We filter the washer's solution through a felt bag in a lift-out cage. I'm after the collar at the top of that cage, from which the whole cage hangs in its vessel.

All diameters share the vessel's axis. The collar rests on a seat with a 175 mm bore. An O-ring in the seat, in a groove from 178 to 186 mm, stands 0.6 mm proud and must be pressed flat all round. The cage's tube, 173 mm outside and 170 inside, joins from below with 1 mm of side play in the seat. The bag passes down through the middle, 169 mm wide, and its 178 mm rim lies on top. Two lifting loops of 4 mm wire stand on the collar, with their feet centred at 92.7 mm radius. The cage leaves through a 192 mm opening.

If the bag clogs, the flow stops and the pump's pressure climbs above the 4.1 bar that it gives at 284 L/min. Reckon with the 6.9 bar that the vessel is designed for: it pushes down with 16.2 kN on all that lies within the tube's outside. The solution is alkaline, at up to 80 °C; between bag changes the cage may dry in air. 150 a year.

The ring has to seal, carry the cage and still pass the vessel's mouth, which leaves little choice in its diameters.

- **Outside, 190 mm:** this covers the O-ring's groove by 2 mm all round, and by 1 mm when the cage sits fully to one side. It also gives the loops' wire, which reaches 94.7 mm radius, a full footing. The 192 mm opening clears it by 1 mm a side.
- **Bore, 170 mm:** it is flush with the tube's inside, so the bag meets no step on its way in or out.
- **Thickness, 3 mm:** the load shears the ring just outside the tube, at 16,220 / (π × 173 × 3) = 9.9 MPa. Strength is no issue.

It is a flat laser-cut blank of stainless 304, passivated after welding. Bare mild steel would rust when the cage dries in air, and pits in the underside would let dirty solution past the O-ring.

CAD program (build123d, mm):

```python
"""Cage ring."""

from build123d import *

WALL = 3
CAGE_D = 173
CAGE_RING = 190
CAGE_T = 1.5
Z = Vector(0, 0, 1)
CUT = Mode.SUBTRACT
ON_BASE = (Align.CENTER, Align.CENTER, Align.MIN)


def at(point, way=Z, across=None):
    """The place at a point with z along way, and x along across."""
    return Plane(point, x_dir=across, z_dir=way).location


def rod(d, length, start=(0, 0, 0), way=Z, mode=Mode.ADD):
    with Locations(at(start, way)):
        Cylinder(d / 2, length, align=ON_BASE, mode=mode)


def drill(d, depth, places=((0, 0, 0),), way=Z):
    with Locations(*[at(Vector(place), way) for place in places]):
        Cylinder(d / 2, depth, align=ON_BASE, mode=CUT)


outside = CAGE_RING
bore = CAGE_D - 2 * CAGE_T
length = WALL

with BuildPart() as piece:
    rod(outside, length)
    drill(bore, length)

result = piece.part
```
